We need the middle section of a joint actuator's shell, between a front plate and a motor-end ring. Depths run from its front face; angles are seen from there.

- Neighbours' outside: 57 mm round, flats 53 mm apart at ±90°.
- Fixed gears: 46.77 mm across, from 2.3 to 15.5 mm; a 41 mm nose reaches 18.3. Two 3 mm clocking pins, radius 24.1, 15/195°, end at 14.7.
- Rotor: 48 mm across behind 19.7; its 8 mm neck reaches forward to 18.5.
- Plate: 46.77 mm spigot; M2.5 screws, radius 26, 30/150/210/330°; M2, radius 25.4, 75/135/255/315°, all entering 5.6 mm; 3 mm dowels, radius 26, 165/345°, entering 5.8.
- Motor-end ring: seats at 35.7 mm, spigot 48.52; M2 screws, radius 26, every 60° from 0°, entering 5.4; 2 mm dowels, radius 26, 45/195°, entering 4.

Gear reaction: 29 N m. Grease stays ahead of the rotor. 1,500 a year.

The housing carries gear torque and parts grease from motor. 6061-T6 keeps it light, and it is turned from bar, because a wall crosses the bore. That wall is 0.8 mm thick with an 8.4 mm hole, which leaves 0.2 mm round the rotor's neck without rubbing.

The gear seat is 46.8 mm and ends on a shoulder at 15.5 mm. Bonded over 13.2 mm, the gears load the joint by about 0.65 MPa on average. Their pins stand in 3.05 mm grooves that open into the seat. Behind the shoulder, 41.6 mm clears the gear's nose.

The rotor's room is 48.6 mm, so 2.2 mm of wall remains at the flats. At 29 N m the two rear dowels press on their holes with 558 / (2 × 3.7) = 75 MPa, which this alloy bears. Threads run 6.5 mm deep in front and 6.2 mm behind, past the screws' ends. The outside is anodised.

The model, in FreeCAD:

```python
"""Long housing.

Its front face is z = 0, and depths run toward -z. Levels named _Z are measured from the front plate's front face,
5 mm ahead of the housing's, and heights named _H from the actuator's rear face.
"""

import math
import FreeCAD as App
import Part
from FreeCAD import Vector

BODY_D = 57
FLATS = 53  # across the two flats
PLATE_T = 5
SEAM = 0.15  # chamfer on each side of a seam
BREAK = 0.2  # chamfer on small edges and the mouths of holes
LEAD_IN = 0.3  # chamfer on seats and spigots
PRESS = 0.02  # interference of a press fit
PITCH = {1.6: 0.35, 2: 0.4, 2.5: 0.45, 3: 0.5}  # ISO 261 coarse threads
DRILL_POINT = 0.3  # height of a 118 degree point, in diameters
SCREW_R = 26  # M2.5 cap screws in open notches
SCREW_THREAD = 2.5
SMALL_SCREW_R = 25.4  # M2 cap screws of the long unit
SMALL_THREAD = 2
FRONT_THREAD_DEPTH = 6.5
PLATE_DOWEL_D, PLATE_DOWEL_L = 3, 10
PLATE_DOWEL_SUNK = 0.8  # below the front plate's front face
PLATE_DOWEL_DEPTH = PLATE_DOWEL_SUNK + PLATE_DOWEL_L - PLATE_T  # every dowel is pressed to the floor of its hole
BEARING_W = 5
BEARING_Z = -1.5  # its front face
FLANGE_BACK_Z = BEARING_Z - BEARING_W
SHIM_ROOM = 0.8
GEAR_SEAT_D = 46.8  # housing bore of the ring gears
RING_GEAR_Z = FLANGE_BACK_Z - SHIM_ROOM
KEY_R = 24.1
KEY_ANGLES = (15, 195)
KEY_HOLE_D = 3.05
KEY_Z = RING_GEAR_Z - 0.4  # front ends of the clocking pins; the longest of a batch stays behind the front of the fixed gears
SEAL_GAP = 0.2  # radial, of a gap seal
NECK_D = 8
NECK_BORE = NECK_D + 2 * SEAL_GAP
GREASE_WALL_T = 0.8  # across the long housing
RUN_GAP = 0.4  # between parts that turn past each other
ROTOR_ROOM_D = 48.6
WEB_H, WEB_T = 26.6, 1  # rotor hub
ROTOR_FRONT_H = WEB_H + WEB_T
RING_SCREW_R = 26
RING_SCREW_ANGLES = range(0, 360, 60)
REAR_THREAD_DEPTH = 6.2
RING_DOWEL_D, RING_DOWEL_L, RING_DOWEL_ANGLES = 2, 8, (45, 195)  # ISO 8734, m6 in the housing's H7 holes

LENGTH, HOUSING_L = 52.3, 35.7
SCREWS, SMALL_SCREWS, DOWELS = (30, 150, 210, 330), (75, 135, 255, 315), (165, 345)
SEAT_L, RIB_D, KEY_L = 15.5, 41.6, 12
KEY_DEPTH = KEY_L - KEY_Z - PLATE_T
ROTOR_ROOM = PLATE_T + ROTOR_FRONT_H + RUN_GAP - LENGTH  # where the rotor's room ends, from the housing's front face


def polar(r, angle):
    return r * math.cos(math.radians(angle)), r * math.sin(math.radians(angle))


def circle_of(hole, r, angles, z=0, rear=False):
    """Copies of a hole on a circle, in a face that looks to the output or to the rear."""
    turn = App.Rotation(Vector(1, 0, 0), 180 if rear else 0)
    return [hole.transformed(App.Placement(Vector(*polar(r, a), z), turn).toMatrix()) for a in angles]


def corners(profile):
    """The (diameter, z) corners of a turned profile; a third number chamfers its corner."""
    points = []
    for before, (d, z, *size), after in zip(profile[-1:] + profile, profile, profile[1:] + profile[:1]):
        for other in (before, after) if size else ():
            share = size[0] / math.hypot((other[0] - d) / 2, other[1] - z)
            points.append((d + (other[0] - d) * share, z + (other[1] - z) * share))
        if not size:
            points.append((d, z))
    return points


def turned(profile):
    points = [Vector(d / 2, 0, z) for d, z in corners(profile)]
    section = Part.Face(Part.makePolygon(points + points[:1]))
    return section.revolve(Vector(0, 0, 0), Vector(0, 0, 1), 360)


def drilled_depth(thread, depth):
    return depth + 1.5 * PITCH[thread]


def drilled(d, depth, mouth):
    """A hole with a chamfered mouth and a flat floor."""
    return turned([(0, 0), (d + 2 * mouth, 0), (d, -mouth), (d, -depth), (0, -depth)])


def tapped(d, depth, mouth):
    """A blind tapped hole: the thread at its major diameter, and the tap drill's hole under it."""
    core, bottom = d - PITCH[d], -drilled_depth(d, depth)
    return turned([(0, 0), (d + 2 * mouth, 0), (d, -mouth), (d, -depth), (core, -depth), (core, bottom),
                   (0, bottom - DRILL_POINT * core)])


def flats(rear, front):
    """What the two flats take off a shell between two levels, with the chamfers at their ends."""
    y = FLATS / 2
    profile = [(y - SEAM, rear), (BODY_D, rear), (BODY_D, front), (y - SEAM, front), (y, front - SEAM), (y, rear + SEAM)]
    points = [Vector(-BODY_D, across, z) for across, z in profile]
    flat = Part.Face(Part.makePolygon(points + points[:1])).extrude(Vector(2 * BODY_D, 0, 0))
    return [flat, flat.mirror(Vector(0, 0, 0), Vector(0, 1, 0))]


end = -HOUSING_L
tube = turned([
    (GEAR_SEAT_D, 0, LEAD_IN), (BODY_D, 0, SEAM), (BODY_D, end, SEAM), (ROTOR_ROOM_D, end, LEAD_IN), (ROTOR_ROOM_D, ROTOR_ROOM),
    (NECK_BORE, ROTOR_ROOM, BREAK), (NECK_BORE, ROTOR_ROOM + GREASE_WALL_T), (RIB_D, ROTOR_ROOM + GREASE_WALL_T),
    (RIB_D, -SEAT_L, LEAD_IN), (GEAR_SEAT_D, -SEAT_L)])
tube = tube.cut(flats(end, 0)).removeSplitter()

holes = circle_of(tapped(SCREW_THREAD, FRONT_THREAD_DEPTH, SEAM), SCREW_R, SCREWS)
holes += circle_of(tapped(SMALL_THREAD, FRONT_THREAD_DEPTH, SEAM), SMALL_SCREW_R, SMALL_SCREWS)
holes += circle_of(drilled(PLATE_DOWEL_D - PRESS, PLATE_DOWEL_DEPTH, LEAD_IN), SCREW_R, DOWELS)
holes += circle_of(drilled(KEY_HOLE_D, KEY_DEPTH, LEAD_IN), KEY_R, KEY_ANGLES)
holes += circle_of(tapped(SMALL_THREAD, REAR_THREAD_DEPTH, SEAM), RING_SCREW_R, RING_SCREW_ANGLES, end, rear=True)
holes += circle_of(drilled(RING_DOWEL_D, RING_DOWEL_L / 2, LEAD_IN), RING_SCREW_R, RING_DOWEL_ANGLES, end, rear=True)

result = tube.cut(holes).removeSplitter()
Part.show(result)
```
